- Holds a pack of seven disks and six rings, 1.1 kg, down on its hub at 3,600 r/min.
- Datum: top face of the uppermost disk, on the axis; heights in mm.
- It should press with about 1.2 kN, evenly round the bore of the top disk (100 across). The stack's height varies by 0.2 either way, and the force must stay between 0.6 and 2 kN.
- Hub: a neck 29.92 across, up to height 7; round it a flat seat at height 0.5, out to radius 26; beyond that the hub lies at -0.5.
- Six M4 threads in the seat at radius 21.
- Six more at radius 38, turned by 30°, hold balancing screws that must stay within reach.
- The heads' arms come in to radius 55.5.
- Clean, sealed air; 4,000 needed a year.

A rigid plate would turn 0.2 mm of stack error into either no force or far too much. So the clamp is a spring: a diaphragm 2.5 mm thick whose underside starts 0.5 mm above the hub's seat. Six screws pull it down that 0.5 mm, and the rim presses with an estimated 1.2 kN, or 0.7 to 1.7 kN over the stack's tolerance.

The rim stands 1 mm below the plate and touches only between radii 51.5 and 53 mm, just outside the disk's bore.

At 1.7 kN, taken as a plain cantilever from the seat's edge, the bending stress is 6 × 1,700 × 26.25 / (2π × 26 × 2.5²) = 262 MPa. That is about the yield of 6061-T6, so I use 7075-T6, with nearly twice the strength.

It is turned, with the rim's step held to ±0.03 mm because it sets the force. The 30 mm bore centres it on the neck. Twelve 4.5 mm holes pass the clamp screws and give access to the balancing screws.

CAD program (CadQuery, mm):

```python
"""Disk clamp."""

import cadquery as cq

DISK_BORE = 100
RING_D = 106
CLAMP_T = 2.5
CLAMP_RIM = 1
CLAMP_HOLES = (21, 0)  # radius and first angle of a ring of six
HUB_WEIGHTS = (38, 30)  # the same, for reaching the set screws that balance the pack

top, land = CLAMP_RIM + CLAMP_T, (RING_D + DISK_BORE) / 4

clamp = (
    cq.Workplane("XZ")
    .polyline([
        (15 + 0.5, CLAMP_RIM),
        (land, CLAMP_RIM),
        (land, 0),
        (RING_D / 2, 0),
        (RING_D / 2, top - 0.5),
        (RING_D / 2 - 0.5, top),
        (15 + 0.5, top),
        (15, top - 0.5),
        (15, CLAMP_RIM + 0.5),
    ])
    .close()
    .revolve(360, (0, 0), (0, 1))
)

for radius, start in (CLAMP_HOLES, HUB_WEIGHTS):
    clamp = (
        clamp.faces(">Z")
        .workplane(origin=(0, 0, 0))
        .polarArray(radius, start, 360, 6)
        .hole(4.5)
    )

result = clamp
```
